Background: a one-way valve in a hydraulic knee cylinder needs a seat for its 5 mm ball. The seat goes into a stepped column from below. Depths are measured down from the column's shoulder.

Requirements:
- Fit a reamed 6.6 mm bore that ends at the shoulder; the chamber above is 6.2 mm wide.
- Carry the ball on top. Oil flows up past it and must not flow back.
- Take in oil from a side opening 4.7 to 6.7 mm down.
- Stay in place when 130 bar push down on seat and closed ball. The top of a fixed plug, a round stem 3.8 mm wide, is 9.2 mm down and can take that load.
- Let pressure that is trapped above the ball fade away slowly. A second ball closes the chamber's top, and a finger must be able to push it open.
- 1,500 a year, in clean oil.

Back pressure is the awkward load: 13 MPa on a 6.6 mm bore push the seat down with 445 N, which a small press fit should not have to hold alone. So the seat reaches down to the plug.

It is turned from 303 stainless. The ring is 4 mm long and 6.63 mm wide, for a 0.03 mm press, and its 4 mm bore gives the ball a sharp edge to sit on.

Under the ring, two flats leave a blade 2 mm thick. The bore runs on through it, so the blade becomes two legs joined by a 1.5 mm foot, and oil from the side opening enters on both faces. The legs have about 4.9 mm² together, or about 90 MPa at 445 N. The foot ends 8.9 mm down, so the seat can slip only 0.3 mm before the plug stops it. The plug's stem is narrower than the gap between the legs, so the foot then bends over it: 222 N from each leg, about 0.7 mm outside the stem's edge, make 155 N mm, or about 210 MPa in a section 2 mm wide and 1.5 mm high. Cold-drawn 303 bar yields at about 400 MPa and holds that; annealed bar, at about 240 MPa, leaves little to spare, so the bar must be cold drawn.

A vee notch 0.1 mm deep across the ball's edge bleeds off the trapped pressure.

The model, in OpenSCAD:

```openscad
// Check seat.

$fn = 96;
eps = 0.01;

BODY_BOTTOM = 7.5;
STEM_BORE = 4;
CHECK_ROOF = 28;
BALL_D = 5;
SEAT_D = 6.6;
SEAT_L = 4;
SEAT_TOP = 32;
POINT = tan(31);  // a twist drill's cone: height over radius

// How far from a ball's centre the edge of a seat or spring with that bore lies.
function on_ball(ball, hole) = sqrt(pow(ball, 2) - pow(hole, 2)) / 2;

// A seated ball's centre, past the end of its drilled chamber.
function seated(ball, chamber, hole) = (chamber - hole) / 2 * POINT - on_ball(ball, hole);

EXTENSION_BALL_Z = CHECK_ROOF + seated(BALL_D, SEAT_D, STEM_BORE);

BLADE_D = 6.4;
BLADE_T = 2;
BLADE_FOOT = 1.5;
BLADE_GAP = 0.3;
BLEED_DEPTH = 0.1;
SEAT_RING = [[STEM_BORE, 0], [SEAT_D - 0.4, 0], [SEAT_D + 0.03, -0.2], [SEAT_D + 0.03, -SEAT_L]];

CHECK_LIFT = 2;
VALVE_PLUG_TOP = EXTENSION_BALL_Z - BALL_D / 2 - CHECK_LIFT - BODY_BOTTOM;
end = round((BODY_BOTTOM + VALVE_PLUG_TOP + BLADE_GAP - SEAT_TOP) * 10) / 10;

// A turned piece, from its half section's [diameter, z].
module turned(profile) {
    rotate_extrude()
        polygon([for (p = profile) [p[0] / 2, p[1]]]);
}

difference() {
    turned(concat(SEAT_RING, [
        [BLADE_D, -SEAT_L],
        [BLADE_D, end],
        [0, end],
        [0, end + BLADE_FOOT],
        [STEM_BORE, end + BLADE_FOOT]
    ]));

    // flats of the blade
    for (a = [0, 180])
        rotate(a)
            translate([-SEAT_D, BLADE_T / 2, -SEAT_L])
                mirror([0, 0, 1])
                    cube([2 * SEAT_D, SEAT_D, -SEAT_L - end + eps]);

    // bleed groove across the seat
    rotate([90, 0, 90])
        linear_extrude(SEAT_D)
            polygon([[0, -BLEED_DEPTH], [1, 1 - BLEED_DEPTH], [-1, 1 - BLEED_DEPTH]]);
}
```
